Mains for a camera station is shared out in this box, which hangs on a 40 mm wide post in a hosed-down hall (IP65). Measured from the middle of its back, seen from the front, the post's centre line lies 50 mm to the right and takes M8 screws at any height. Further left, a beam flush with the post's face slides up behind the box. Inside goes a terminal block of 82 x 44 x 16 mm with M4 screws 92 mm apart; its wires arch 38 mm above it. An M40 gland, whose nut is 58 mm across corners, enters from above, and four M16 glands from below. Box and lid need earthing. The contents weigh under 1 kg. 150 a year.

Bosses, lid threads and gland walls in one tight shell point to a casting. A sand pattern suits 150 a year, in A356 with 4 mm walls and 1.5 degrees of draft.

Depth comes from the stack inside. The block stands on bosses 17 mm high, and 17 + 16 + 38 = 71 mm, so the rim is at 74 mm. The M40 nut, centred 40 mm from the back, also fits between floor and rim. The face is 190 x 150 mm, and the M16 glands stand 40 mm apart.

The back touches the post only on a pad of 33 x 129 mm. The rest stands 2 mm clear, so the beam can pass. Two 8.5 mm mounting holes, 84 mm apart, have 18 mm spot faces for sealing washers.

The drillings for block and earth end at least 3.5 mm short of the outside, so they cannot leak. At the corners, lands 2.7 mm above the rim stop the lid and set the gasket's squeeze.

CAD program (build123d, mm):

```python
"""Junction box."""

import math
from collections import namedtuple
from build123d import *

FRAME_W = 1460
PROFILE = 40
POST_Y = (FRAME_W - PROFILE) / 2
M8_CLOSE = 8.5
DRAFT, WALL = 1.5, 4
CastBox = namedtuple("CastBox", "length height depth mounts block screws entries strapped panel terminals", defaults=(False, 0, None))
JUNCTION_AT = (-660, 888)
JUNCTION = CastBox(190, 150, 74, [(POST_Y + JUNCTION_AT[0], y) for y in (-42, 42)], (-15, 0), 92,
                   [(5, 1, 40, 40), (62, -1, 40, 16), (22, -1, 46, 16), (-18, -1, 46, 16), (-58, -1, 36, 16)])  # entries: x, wall, z, thread
BOX_R, BOX_INSET, BOX_BOSS, BOX_PAD, BOX_BACK = 6, 8, 14, 2, 6  # corner, lid screws, their bosses, back pad, floor
BOX_PAD_DRAFT = 10
MOUNT_SEAT, MOUNT_SEAT_Z = 18, 4  # spot faces for the bonded seals
PLINTH_W, PLINTH_Z, PLINTH_THREAD, PLINTH_DRILL = 10, 17, 8.5, 11.5
LID_SEAL_SET = 2.7
LID_LAND = 8  # the lid screws clamp on these lands, which set the squeeze
LID_THREAD, LID_DRILL = 10.5, 13.5
EARTH_GAP = 14
CASE_BLOCK_SCREWS = 56
CASE_PANEL = (180, 46)
UP = (Align.CENTER, Align.CENTER, Align.MIN)
DOWN = (Align.CENTER, Align.CENTER, Align.MAX)
SIDES = (-1, 1)
CORNERS = [(a, b) for a in SIDES for b in SIDES]
SLOPE = math.tan(math.radians(DRAFT))


def at(origin, z=(0, 0, 1), x=None):
    return Location(Plane(origin, x_dir=x, z_dir=z))


def blind_hole(d, thread, core, deep):
    """A tapped hole that runs down from z = 0 and ends in the drill's point."""
    point = 0.3 * core
    with BuildPart() as hole:
        with BuildSketch(Plane.XZ):
            Polygon((0, 0), (0, -deep), (core / 2, point - deep), (core / 2, -thread), (d / 2, -thread), (d / 2, 0), align=None)
        revolve(axis=Axis.Z)
    return hole.part


def rounded(corners):
    """A face through (x, y, radius) corners."""
    with BuildSketch() as sketch:
        Polygon(*[c[:2] for c in corners], align=None)
        for radius in sorted({c[2] for c in corners} - {0}):
            fillet([v for v in sketch.vertices() if any(r == radius and math.hypot(v.X - x, v.Y - y) < 1e-4 for x, y, r in corners)], radius)
    return sketch.sketch


def lid_screws(box):
    return [(a * (box.length / 2 - BOX_INSET), b * (box.height / 2 - BOX_INSET)) for a, b in CORNERS]


def block_screws(box):
    return [(box.block[0] + side * box.screws / 2, box.block[1]) for side in SIDES]


def terminal_screws(box):
    return [(box.terminals[0] + side * CASE_BLOCK_SCREWS / 2, box.terminals[1]) for side in SIDES] if box.terminals else []


def earth_screw(box):
    return (box.block[0] + box.screws / 2 + EARTH_GAP, box.block[1])


def strap_seat(box):
    """Of the earth screw on the back, whose thread lies in the same boss; z points out."""
    x, y = earth_screw(box)
    return at((x - EARTH_GAP / 2, y, BOX_PAD), (0, 0, -1), (1, 0, 0))


def box_mouth(box):
    return (box.length - 2 * (WALL + box.panel), box.height - 2 * WALL)


def box_pad(box):
    """Middle and size of the pad that lies on the profile; the rest of the back stands clear, so that the beam can slide past."""
    (x, y), (u, _) = box.mounts
    return ((x, 0), (PROFILE - 6, box.height - 20)) if x == u else ((0, y), (box.length - 20, PROFILE - 6))


def entry(box, x, wall, z, thread=None):
    """On the drafted outer face of the top or bottom wall, with z pointing out."""
    return at((x, wall * (box.height / 2 - (box.depth - z) * SLOPE), z), (0, wall, -SLOPE), (1, 0, 0))


def plinth_outline(box):
    """The bosses under the screwed-in units and the earth screw."""
    (left, right), earth = block_screws(box), earth_screw(box)
    with BuildSketch() as outline:
        with Locations(left, *terminal_screws(box)):
            Circle(PLINTH_W / 2)
        with Locations(((right[0] + earth[0]) / 2, earth[1])):
            SlotCenterToCenter(earth[0] - right[0], PLINTH_W)
    return outline.sketch


def box_room(box):
    plinths = Pos(0, 0, PLINTH_Z) * plinth_outline(box)
    with BuildPart() as room:
        with BuildSketch(Plane.XY.offset(box.depth)) as mouth:
            Rectangle(*box_mouth(box))
            with Locations(*lid_screws(box)):
                Circle(BOX_BOSS / 2, mode=Mode.SUBTRACT)
            fillet(mouth.vertices(), BOX_R)
        extrude(amount=BOX_BACK - box.depth, taper=DRAFT)
        fillet(room.faces().sort_by(Axis.Z)[0].edges(), 3)
        extrude(plinths, amount=PLINTH_Z, dir=(0, 0, -1), taper=-5, mode=Mode.SUBTRACT)
        fillet([edge for wire in room.faces().sort_by(Axis.Z)[0].inner_wires() for edge in wire.edges()], 2)
    return room.part


def box_form(box, inset):
    with BuildPart() as form:
        with BuildSketch(Plane.XY.offset(box.depth)):
            RectangleRounded(box.length - 2 * inset, box.height, BOX_R)
        extrude(amount=BOX_PAD - box.depth, taper=DRAFT)
        fillet(form.faces().sort_by(Axis.Z)[0].edges(), 2)
    return form.part


def box_outside(box):
    full, sunk, (middle, size) = box_form(box, 0), box_form(box, box.panel), box_pad(box)
    half, top = CASE_PANEL[0] / 2, CASE_PANEL[1]
    panel = Plane.YZ * rounded([(-half - top * SLOPE, 0, 0), (half + top * SLOPE, 0, 0), (half, top, 4), (-half, top, 4)])
    with BuildPart() as shell:
        add(full)
        if box.panel:  # the side panels run out at the back, so that the pattern draws
            extrude(panel, amount=box.length, both=True, mode=Mode.SUBTRACT)
            add(sunk)
        with BuildSketch(Plane.XY.offset(BOX_PAD)):
            with Locations(middle):
                RectangleRounded(*size, 4)
        extrude(amount=-BOX_PAD, taper=BOX_PAD_DRAFT)
    return shell.part


box = JUNCTION

outside, room = box_outside(box), box_room(box)
lid_hole, plinth_hole = blind_hole(4, LID_THREAD, 3.3, LID_DRILL), blind_hole(4, PLINTH_THREAD, 3.3, PLINTH_DRILL)
with BuildPart() as part:
    add(outside)
    add(room, mode=Mode.SUBTRACT)
    with Locations(*[(x, y, box.depth + LID_SEAL_SET) for x, y in lid_screws(box)]):
        Cylinder(LID_LAND / 2, LID_SEAL_SET, align=DOWN)
        add(lid_hole, mode=Mode.SUBTRACT)
    with Locations(*[(x, y, PLINTH_Z) for x, y in (*block_screws(box), *terminal_screws(box), earth_screw(box))]):
        add(plinth_hole, mode=Mode.SUBTRACT)
    if box.strapped:
        with Locations(strap_seat(box)):
            add(plinth_hole, mode=Mode.SUBTRACT)
    with Locations(*[(x, y, MOUNT_SEAT_Z) for x, y in box.mounts]):
        Cylinder(MOUNT_SEAT / 2, BOX_BACK, align=UP, mode=Mode.SUBTRACT)
        Cylinder(M8_CLOSE / 2, MOUNT_SEAT_Z, align=DOWN, mode=Mode.SUBTRACT)
    for hole in box.entries:
        with Locations(entry(box, *hole)):
            Cylinder(hole[3] / 2 + 0.25, 2 * WALL + 4, mode=Mode.SUBTRACT)

result = part.part
```
